This door closes the middle of the power cabinet and opens 100°. Positions are (sideways from the pivot axis, up from the lower pivot's face), in mm; depths are from the outer face, which lies 8 outside the axis.

- Neighbouring doors: edges 11 beyond the axis and 542 on the door's side.
- Pivots: bushes for 7 mm holes, faces at heights 0 and 1149.
- Fans: two, together 310 x 120, reach through the door at (319, 1008). Their steel housing, 380 x 156, is welded on outside; with fans, 1.3 kg.
- Latch: welded behind (487, 1119), with a 12 mm keyhole. Its cam turns up past the door's top edge, 17.5 deep.
- Magnetic catch: 20 across, at (497, 377), 1.5 deep.
- Pull: cut-out 28 x 92 at (497, 793).
- Lock of the door beyond the axis: its cam, 20.5 deep, catches 10 behind this door's hinge edge, at height 886.
- Earth: a lead from the cabinet ends on the door's bare metal, inside at (130, 911).

The cabinet needs air through the door, but no finger may pass. Clean room, 60 a year.

One sheet of 1.5 mm DC01 makes the door. Steel holds to the magnetic catch and takes the welds of latch and fan housing, and 1.5 mm just meets the catch's face.

All four edges are folded back to 17 mm, which stiffens a panel of 547 x 1149 mm. The latch's cam passes behind the top fold with 0.5 mm to spare. The neighbour's lock cam catches behind the hinge fold, whose back corner swings to 20.0 mm deep and clears it by 0.5 mm. The top and bottom folds also hold the pivot bushes. The bends are 3 mm in outside radius, so the hinge edge clears the next door by 0.9 mm as it swings; a sharp corner would touch.

The fan opening, 320 x 128 mm, leaves 4 to 5 mm round the fans. Two fields of 7 mm holes let air through but no finger. They stop short of the catch, which needs plain steel.

With its fans the door weighs about 8 kg, so each pivot takes 80 N × 0.27 / 1.15 = 19 N sideways.

Laser and press brake need no dies for 60 a year. The pivot holes end 1.5 mm from the bends, where folding would pull them out of round, so they are drilled to 7 mm after it. It is powder-coated after welding.

As drawn, the door has no earth point, and its coating and plastic bushes insulate it from the frame, beside mains parts. Before it is made, an M5 x 12 weld stud must be added inside at (130, 911) and kept free of powder.

The model, in CadQuery:

```python
"""Middle rear door.

x points out of the cabinet, with the door's outer face at 600, and z points up.
The pivot axis is at x = 592, y = 277, and the lower pivot's face at z = 111; the door extends from the axis toward -y.
"""

import math
import cadquery as cq

HALF_WIDTH = 800
REAR = 600
SKIRT = 110
SHEET = 1.5
VENT_HOLE, VENT_PITCH, VENT_ROW, VENT_CORNER = 7, 11, 9.5, 35
DOOR_DEPTH = 17
DOOR_Z = (SKIRT + 1, 1260)
REAR_DOOR_Y = ((-HALF_WIDTH, -265), (-262, 285), (288, HALF_WIDTH))
REAR_VENT_Y = ((-688, -380), (-152, 164), (378, 706))
UPPER_VENT_Z = (826, 984)
LOWER_VENT_Z = (210, 715)
FAN_HOUSING_Y = (-490, -42, 530)
FAN_Z = 1119
PULL_Y = (-305, -220, 324)
PULL_Z = 904
PULL_CUTOUT = (28, 92)
DOOR_KEYHOLES = ((-394, 1230), (-210, 1230))
PIVOT_INSET = 8
PIVOT_BUSH = 7
KEYHOLE = 12
FAN_OPENING = (320, 128)


def middle(span):
    return (span[0] + span[1]) / 2


def perforation(u, v, r=VENT_CORNER):
    """Hole centres of a staggered field within a rounded rectangle."""
    columns, rows = int((u[1] - u[0] - VENT_HOLE) / (VENT_PITCH / 2) + 1.5), int((v[1] - v[0] - VENT_HOLE) / VENT_ROW + 1.5)
    holes = [
        (middle(u) + (i - (columns - 1) / 2) * VENT_PITCH / 2, middle(v) + (j - (rows - 1) / 2) * VENT_ROW)
        for j in range(rows)
        for i in range(j % 2, columns, 2)
    ]
    for cu, cv in ((u[0], v[0]), (u[1], v[0]), (u[1], v[1]), (u[0], v[1])):
        holes = [(a, b) for a, b in holes if max(abs(a - cu), abs(b - cv)) >= r or math.hypot(r - abs(a - cu), r - abs(b - cv)) <= r - 1]
    return holes


def window(y, z, size):
    """A cutter for a rectangular opening with rounded corners."""
    return (
        cq.Workplane("YZ", origin=(REAR - SHEET, y, z))
        .rect(*size)
        .extrude(SHEET)
        .edges("|X")
        .fillet(4)
    )


def flange(origin, out, run, length, t=SHEET):
    """A square flange, bent at one thickness, centred on an edge of the flat panel."""
    plane = cq.Plane(origin=origin, xDir=out, normal=run)
    s = math.sqrt(0.5)
    bend = (
        cq.Workplane(plane)
        .moveTo(0, 0)
        .threePointArc((2 * t * s, 2 * t * (1 - s)), (2 * t, 2 * t))
        .lineTo(t, 2 * t)
        .threePointArc((t * s, 2 * t - t * s), (0, t))
        .close()
        .extrude(length / 2, both=True)
    )
    # Neighbouring flanges close to a hairline at the corners.
    wall = (
        cq.Workplane(plane)
        .moveTo(1.5 * t, (2 * t + DOOR_DEPTH) / 2)
        .rect(t, DOOR_DEPTH - 2 * t)
        .extrude(length / 2 + t - 0.2, both=True)
    )
    return bend.union(wall)


door_y = REAR_DOOR_Y[1]
y, z = middle(door_y), middle(DOOR_Z)
width = door_y[1] - door_y[0] - 4 * SHEET
height = DOOR_Z[1] - DOOR_Z[0] - 4 * SHEET
vents = perforation(REAR_VENT_Y[1], UPPER_VENT_Z) + perforation(REAR_VENT_Y[1], LOWER_VENT_Z)

# Flat panel with its perforations and keyhole
result = (
    cq.Workplane("YZ", origin=(REAR - SHEET, 0, 0))
    .moveTo(y, z)
    .rect(width, height)
    .pushPoints(vents)
    .circle(VENT_HOLE / 2)
    .pushPoints(DOOR_KEYHOLES[1:])
    .circle(KEYHOLE / 2)
    .extrude(SHEET)
)

# Fan opening and pull cutout
result = result.cut(window(FAN_HOUSING_Y[1], FAN_Z, FAN_OPENING))
result = result.cut(window(PULL_Y[1], PULL_Z, PULL_CUTOUT))

# Flanges: bottom, hinge side, top and latch side
for origin, out, run, length in (
    ((REAR, y, z - height / 2), (0, 0, -1), (0, 1, 0), width),
    ((REAR, y + width / 2, z), (0, 1, 0), (0, 0, 1), height),
    ((REAR, y, z + height / 2), (0, 0, 1), (0, -1, 0), width),
    ((REAR, y - width / 2, z), (0, -1, 0), (0, 0, -1), height),
):
    result = result.union(flange(origin, out, run, length))

# Pivot bush holes through the bottom and top flanges
pivot = (
    cq.Workplane("XY", origin=(REAR - PIVOT_INSET, door_y[1] - PIVOT_INSET, DOOR_Z[0]))
    .circle(PIVOT_BUSH / 2)
    .extrude(DOOR_Z[1] - DOOR_Z[0])
)
result = result.cut(pivot)
```
